Stacked 13 mm high, these sheets form the core of a small brushless motor, bonded into a 67.06 mm bore round a rotor that is 43.2 mm across its 20 magnets. The core carries 18 coils, wound in place by a needle that needs a 1.4 mm lane; each coil side has 13.5 mm² of wire behind 0.2 mm paper, and two insulator pegs, 1.5 mm wide, reach in to radius 32.35 behind opposite teeth. The gap field is about 0.85 T and alternates at up to 255 Hz, and we need 39,000 sheets a year.

An alternating field calls for thin sheet, and 39,000 pieces a year pay for a progressive die. I use 0.5 mm M400-50A, 26 sheets to the stack. Bore and rim are punched in one stroke so that they run true. The 44 mm bore leaves a 0.4 mm air gap.

Each tooth is 3.4 mm wide behind a face of about 5.3 mm, so it carries 5.3 × 0.85 / 3.4 = 1.3 T. Half of that flux returns through the rim, which is 1.7 mm at its thinnest behind the slots, and again gives about 1.3 T. This leaves some 17 mm² for each coil side beside the needle's lane, against 13.5 mm² of wire.

The slot mouth is 2.4 mm wide, so the needle can enter. Two notches, 1.6 mm wide, lie behind teeth, where the rim has most iron. Between a notch and the nearest slot corners 1.6 mm is left, which takes the same flux at about 1.4 T. They line up the sheets and take the pegs.

The part in FreeCAD (millimetres):

```python
"""Stator lamination."""

from math import cos, radians, sin

import FreeCAD as App
import Part
from FreeCAD import Vector

LEAD_IN = 0.5
STATOR_D = 67
STATOR_BORE = 44
LAMINATION_T = 0.5
SLOTS = 18
TOOTH_W, TOOTH_SHOE, TOOTH_ROOT, SLOT_MOUTH, SLOT_R = 3.4, 23, 31.3, 2.4, 0.3
STACK_NOTCH_W, STACK_NOTCH_AT = 1.6, 32.3  # two, behind teeth: they line the sheets up and take the insulators' pegs
EAR_TURN = 90

ORIGIN, AXIS_Z = Vector(0, 0, 0), Vector(0, 0, 1)


def spaced(count, first=0):
    """Angles evenly spaced round the axis."""
    return [first + k * 360 / count for k in range(count)]


def prism(corners, z=0):
    """A piece one lamination thick, from the corners of its outline."""
    points = [Vector(x, y, z) for x, y in corners]
    face = Part.Face(Part.makePolygon(points + points[:1]))
    return face.extrude(Vector(0, 0, LAMINATION_T))


def upright_edges(shape, z=0):
    """The edges of a prism that run along its height."""
    return [e for e in shape.Edges if abs(e.CenterOfMass.z - z - LAMINATION_T / 2) < 1e-4]


def slot_outline(inset=0):
    """Corners of the stator slot that lies on +x, with its walls moved in by inset."""
    half = 180 / SLOTS
    side, shoe, root = TOOTH_W / 2 + inset, TOOTH_SHOE + inset, TOOTH_ROOT - inset
    turn = App.Rotation(AXIS_Z, half)
    flank = [turn.multVec(Vector(r, -side, 0)) for r in (shoe, root)]
    mouth = (shoe - SLOT_MOUTH / 2 * sin(radians(half))) / cos(radians(half))
    upper = [(STATOR_BORE / 2 - 1, SLOT_MOUTH / 2), (mouth, SLOT_MOUTH / 2), *[(p.x, p.y) for p in flank]]
    return [(x, -y) for x, y in upper] + [(root / cos(radians(half)), 0)] + upper[::-1]


def slots(z, inset=0):
    """The solids of all stator slots."""
    slot = prism(slot_outline(inset), z)
    if not inset:
        corners = [e for e in upright_edges(slot, z) if abs(e.CenterOfMass.y) > SLOT_MOUTH / 2 + 0.01]
        slot = slot.makeFillet(SLOT_R, corners)
    return [slot.rotated(ORIGIN, AXIS_Z, a) for a in spaced(SLOTS)]


EAR_ANGLES = spaced(2, EAR_TURN)


def stack_notch():
    """Corners of the notch in the stack's rim that lies on +x."""
    out, side = STATOR_D / 2 + LEAD_IN, STACK_NOTCH_W / 2
    return [(out, side), (STACK_NOTCH_AT, side), (STACK_NOTCH_AT, -side), (out, -side)]


notch = prism(stack_notch())
notch = notch.makeFillet(SLOT_R, [e for e in upright_edges(notch) if e.CenterOfMass.x < STACK_NOTCH_AT + 0.01])

lamination = Part.makeCylinder(STATOR_D / 2, LAMINATION_T)
lamination.rotate(ORIGIN, AXIS_Z, EAR_TURN)  # the rim's seam falls in a notch
lamination = lamination.cut(Part.makeCylinder(STATOR_BORE / 2, LAMINATION_T))
lamination = lamination.cut([notch.rotated(ORIGIN, AXIS_Z, a) for a in EAR_ANGLES])
lamination = lamination.cut(slots(0))

result = lamination
Part.show(result)
```
